- Plugs the bottom of a brake valve, guides its sleeve and carries the exhaust flap. Heights count from the circlip it stands on.
- Housing: 40 mm bore; the circlip leaves 30 mm free.
- Sleeve: 20 mm, anodised, its end moving from -1.5 to -4.7 mm.
- Two 2.5 mm O-rings, one on the sleeve, one on the bore, laid in from above. A washer at 6.5 mm covers them; its tongue, 28.5 to 31.8 mm across and 2.5 mm long, needs a groove.
- Flap: rubber disc, 23 x 1.2 mm, 5 mm hole, under the outlet; held by a 2.9 x 9.5 mm tapping screw with a 2.4 mm head and a 9 x 0.8 mm washer.
- Exhaust: at least 177 mm², the area of a 15 mm bore.
- 13 bar above: 1.2 kN. Stones and spray below; nothing lower than -18 mm.
- -40 to +80 °C; 100,000 a year.

Glass-filled nylon, PA6-GF30, takes the load and the knocks, and moulds this shape in one shot, parted under the flange.

Both O-ring seats are open at the top, so they need no slides. Their diameters, 24.3 and 36 mm, squeeze the rings by 14 and 20 %. The tongue's groove between them also cores out the 6.5 mm flange. The sleeve's bore is 20.2 mm, to keep play when the nylon shrinks in the cold.

Below, a snout passes through the circlip. Three 1.8 mm spokes hold the screw boss and leave π (10.1² - 3.3²) - 3 x 1.8 x 6.8 = 250 mm². The boss is 8 mm high; the hollow sleeve comes down over it as the valve opens. A 1 mm peg fills the flap's hole and stops the washer, so the 1.2 mm rubber is squeezed by only 0.2 mm.

A guard ring, 4.7 mm deep with three gaps for air, reaches -14.2 mm, 0.5 mm below the screw's head, and takes the stones.

CAD program (FreeCAD, mm):

```python
"""Valve guide. Its flange stands on z = 0; the washer closes both seal seats"""

import math
import FreeCAD as App
import Part
from FreeCAD import Vector

DRAFT, CORE_DRAFT, RIB_DRAFT = 1, 2, 0.6
GROOVE_W = 3.3
GROOVE_ROUND = 0.4
GUIDE_R = 20
SLEEVE_R = 10
GUIDE_T = 6.5
GUIDE_PLAY = 0.1
GUIDE_WALL = 2
OUTER_SEAT_R = 18
INNER_SEAT_R = 12.15
SLEEVE_PLAY = 0.1
SNOUT_R, SNOUT_L, SPOKE_H, SPOKE_T, GUARD_R, GUARD_H, GUARD_GAP = 13.4, 9.5, 3.5, 1.8, 12, 4.7, 8
SCREW_BOSS_R, SCREW_BOSS_H, SCREW_PILOT = 3.3, 8, 2.4
FLAP_R = 11.5
FLAP_HOLE = 5
PEG_H = 1

ORIGIN, Z_AXIS = Vector(0, 0, 0), Vector(0, 0, 1)


def lean(length, angle=DRAFT):
    return length * math.tan(math.radians(angle))


def guide_groove(depth, play=0):
    """The ring-shaped groove between the guide's seal seats, from its top edge: inner side down, outer side up"""
    inner, outer = INNER_SEAT_R + GUIDE_WALL + play, OUTER_SEAT_R - GUIDE_WALL - play
    slope = lean(depth, CORE_DRAFT)
    return (inner, 0), (inner + slope, -depth), (outer - slope, -depth), (outer, 0)


def turned(outline):
    """Solid of revolution about z from (radius, z) points"""
    points = [Vector(x, 0, z) for x, z in outline]
    return Part.Face(Part.makePolygon(points + points[:1])).revolve(ORIGIN, Z_AXIS, 360)


def round_rings(shape, corners, radius):
    """Fillet the circular edges that pass through the given (radius, z) corners"""
    points = [Vector(x, 0, z) for x, z in corners]
    edges = [
        edge for edge in shape.Edges
        if edge.isClosed() and any(edge.Vertexes[0].Point.distanceToPoint(p) < 1e-4 for p in points)
    ]
    return shape.makeFillet(radius, edges)


def drafted_bar(x, length, z, height, width, end_width):
    """Bar along x that hangs down from z, with its width going to end_width at the bottom"""
    points = [
        Vector(x, -width / 2, z),
        Vector(x, width / 2, z),
        Vector(x, end_width / 2, z - height),
        Vector(x, -end_width / 2, z - height),
    ]
    return Part.Face(Part.makePolygon(points + points[:1])).extrude(Vector(length, 0, 0))


r, bore, mouth = GUIDE_R - GUIDE_PLAY, SLEEVE_R + SLEEVE_PLAY, FLAP_R - 1.2
floor, spokes, slope = GUIDE_T - GROOVE_W, SPOKE_H - SNOUT_L, lean(GROOVE_W)
groove = [(x, GUIDE_T + z) for x, z in guide_groove(GROOVE_W)]
corners = (INNER_SEAT_R, floor), (OUTER_SEAT_R, floor), *groove[1:3]
snout_corner = (SNOUT_R + lean(SNOUT_L + GUARD_H), 0)
outline = [
    (bore + lean(floor - spokes, RIB_DRAFT), floor), corners[0], (INNER_SEAT_R + slope, GUIDE_T), *groove,
    (OUTER_SEAT_R - slope, GUIDE_T), corners[1], (r - slope, floor), (r, 0),
    snout_corner, (SNOUT_R, -SNOUT_L - GUARD_H),
    (mouth, -SNOUT_L - GUARD_H),
    (mouth, -SNOUT_L), (mouth - lean(SPOKE_H), spokes), (bore, spokes),
]
guide = turned(outline)
guide = round_rings(guide, [snout_corner], 1)
guide = round_rings(guide, corners, GROOVE_ROUND)

# hollow of the guard, turned so that its seam falls in an air gap
hollow = Part.makeCone(GUARD_R + lean(GUARD_H), GUARD_R, GUARD_H, Vector(0, 0, -SNOUT_L - GUARD_H))
guide = guide.cut(hollow.rotated(ORIGIN, Z_AXIS, 180))

# air gaps in the guard, which stands below the screw and takes knocks
gap = drafted_bar(
    GUARD_R - (GUARD_GAP - 2) / 2, GUARD_GAP - 2, -SNOUT_L, GUARD_H,
    GUARD_GAP, GUARD_GAP + 2 * lean(GUARD_H, CORE_DRAFT),
)
for angle in (60, 180, 300):
    guide = guide.cut(gap.rotated(ORIGIN, Z_AXIS, angle))

# screw boss on three spokes; the peg limits the squeeze on the flap
boss = turned([
    (0, -SNOUT_L - PEG_H),
    (FLAP_HOLE / 2, -SNOUT_L - PEG_H),
    (FLAP_HOLE / 2, -SNOUT_L),
    (SCREW_BOSS_R - lean(SPOKE_H), -SNOUT_L),
    (SCREW_BOSS_R, spokes),
    (SCREW_BOSS_R - 0.3, spokes + SCREW_BOSS_H - SPOKE_H),
    (0, spokes + SCREW_BOSS_H - SPOKE_H),
])
spoke = drafted_bar(0, FLAP_R, spokes, SPOKE_H, SPOKE_T, SPOKE_T - 2 * lean(SPOKE_H))
for angle in (0, 120, 240):
    boss = boss.fuse(spoke.rotated(ORIGIN, Z_AXIS, angle))
boss = boss.removeSplitter()
pilot = Part.makeCylinder(SCREW_PILOT / 2, GUIDE_R, Vector(0, 0, -GUIDE_R))

result = guide.fuse(boss).cut(pilot).removeSplitter()
Part.show(result)
```
